Design the lining that keeps a motor's coils off the steel of their slots.

The stack is 95 mm long, with eight slots round its axis. A slot lies between poles that are 12 mm wide and 45° apart. It is bounded by flats 26.5 mm and 37.5 mm from the axis, and its corners have a 1 mm radius. The flats lie square to each pole, so those of neighbouring poles meet at an angle on the slot's bisector. On the bisector it opens inward through a mouth 3 mm wide. A winding needle works through this mouth, so it must stay free.

Moulded frames cover both ends of the stack, and the lining must also locate them. They leave a space in line with the slot for it to enter. The coils run at 48 V and up to 130 °C, and every tenth of a millimetre of lining costs copper. One motor has eight slots, so we need 240,000 a year.

The lining has to be thin, tough under the wire and good for 130 °C. Class B polyester film, 0.25 mm thick, does this and takes little from the copper. It is cut as a flat strip on a steel-rule die and folded hot over a form.

One strip follows the whole slot: along the inner flats, the pole sides and the yoke. It ends on both sides of the mouth, which leaves the full 3 mm for the needle. Its outer corners take the slot's 1 mm radius, so the film lies against the steel.

It is 97 mm long and stands 1 mm proud at each end. That carries the insulation past the sharp edge of the stack and gives the end frames something to locate on.

The model, in build123d:

```python
"""Slot liner. Film folded to the slot between poles 0 and 1, open at the mouth."""

from build123d import *

SIDE = 86
STACK_L = 95
POLES, POLE_W = 8, 12
SHOE = 26.5
YOKE = 37.5
SLOT_R, MOUTH = 1, 3  # the winding needle, 2.4 across, runs in a lane as wide as the mouth
LINER_T = 0.25
LINER_END = 1


def octagon(apothem, mode=Mode.ADD):
    return RegularPolygon(apothem, POLES, major_radius=False, rotation=180 / POLES, mode=mode)


def slots(inset=0):
    """The eight winding slots between shoes, poles and yoke."""
    with BuildSketch() as room:
        octagon(YOKE - inset)
        octagon(SHOE + inset, Mode.SUBTRACT)
        with PolarLocations(SHOE, POLES):
            Rectangle(SHOE, POLE_W + 2 * inset, mode=Mode.SUBTRACT)
        fillet(room.vertices(), SLOT_R - inset)
    return room.sketch


with BuildPart() as liner:
    with BuildSketch():
        add(slots())
        add(slots(LINER_T), mode=Mode.SUBTRACT)
        with PolarLocations(SHOE, 1, 180 / POLES):
            Rectangle(YOKE - SHOE, MOUTH, mode=Mode.SUBTRACT)
        Polygon((0, 0), (SIDE, 0), (SIDE, SIDE), align=None, mode=Mode.INTERSECT)
    extrude(amount=STACK_L / 2 + LINER_END, both=True)

result = liner.part
```
